Cooling air for a 500 W lamp enters through the back of a hollow iron column. The part that covers this inlet also carries the lamp's adjustable mount.

Datum is the middle of the inlet, x across and z up. The inlet is 96 mm wide and 90 mm high, in a flat face 138 mm wide, with M4 threads at x ±58, z ±52.

Three M4 thumb screws reach in to the mount at (-30, 32), (30, 32) and (0, -32). They must turn freely and tilt a little. Round each, on the inside, a spring 11 mm in diameter pushes against the part with 27 N. Mount and lamp weigh about 0.5 kg and hang 80 mm inside.

The fan draws 1 m³/min and can manage about 100 Pa in all. Fingers must stay out. Make 30 a year.

Air wants an open plate, while the lamp's screws and springs want solid metal, so the slots are arranged round the three screws. The plate is 132 x 120 x 3 mm.

- **Slots.** Nine upright slots, 5 mm wide at a pitch of 10 mm, are too narrow for a finger. Six are 75 mm long. The three in line with a screw are 61 mm long and moved away from it. Each screw so has solid metal for at least 7.5 mm round its centre, and the spring needs 5.5.
- **Air.** The slots add up to about 3100 mm². The air passes at 0.0167 / 0.0031 = 5.4 m/s on average, but the slots' sharp edges narrow the stream to about 0.62 of their area. This costs about 0.5 x 1.2 x (5.4 / 0.62)² = 46 Pa, nearly half of the fan's 100 Pa, and leaves about 54 Pa for the rest of the air's way.
- **Load.** The springs push out and the screw heads pull in at the same spots, so these forces cancel. The lamp's weight adds only 5 N x 80 / 64 = 6 N at the screws, well under the springs' 27 N.
- **Holes.** 4.5 mm lets the M4 screws tilt.

Mild steel sheet, laser-cut and painted, needs no other work.

The part in OpenSCAD (millimetres):

```openscad
// Grille. Air inlet; it carries the lamp's mount on three adjusting screws.

$fn = 96;

CLEARANCE = 4.5;  // M4
GRILLE_T = 3;
GRILLE_SIZE = [132, 120];
GRILLE_R = 4;
GRILLE_SCREWS = [for (x = [-58, 58], z = [-52, 52]) [x, z]];
LAMP_ADJUSTERS = [[-30, 32], [30, 32], [0, -32]];
SLOT_W = 5;
SLOT_PITCH = 10;

function has_adjuster(x) = len([for (p = LAMP_ADJUSTERS) if (p.x == x) p]) > 0;

module block(size, r) {
    offset(r)
        square([size.x - 2 * r, size.y - 2 * r], center = true);
}

// Clearance holes for screws.
module clear(places, d) {
    for (p = places)
        translate(p)
            circle(d = d);
}

// An upright slot; travel is between the centres of its ends.
module slot(place, travel, width) {
    translate(place)
        hull()
            for (y = [-travel / 2, travel / 2])
                translate([0, y])
                    circle(d = width);
}

// The sketch's y is the part's z.
translate([0, GRILLE_T, 0])
    rotate([90, 0, 0])
        linear_extrude(GRILLE_T)
            difference() {
                block(GRILLE_SIZE, GRILLE_R);
                for (k = [-4 : 4])
                    if (!has_adjuster(k * SLOT_PITCH))
                        slot([k * SLOT_PITCH, 0], 70, SLOT_W);
                for (p = LAMP_ADJUSTERS)
                    slot([p.x, -7 * sign(p.y)], 56, SLOT_W);
                clear(concat(GRILLE_SCREWS, LAMP_ADJUSTERS), CLEARANCE);
            }
```
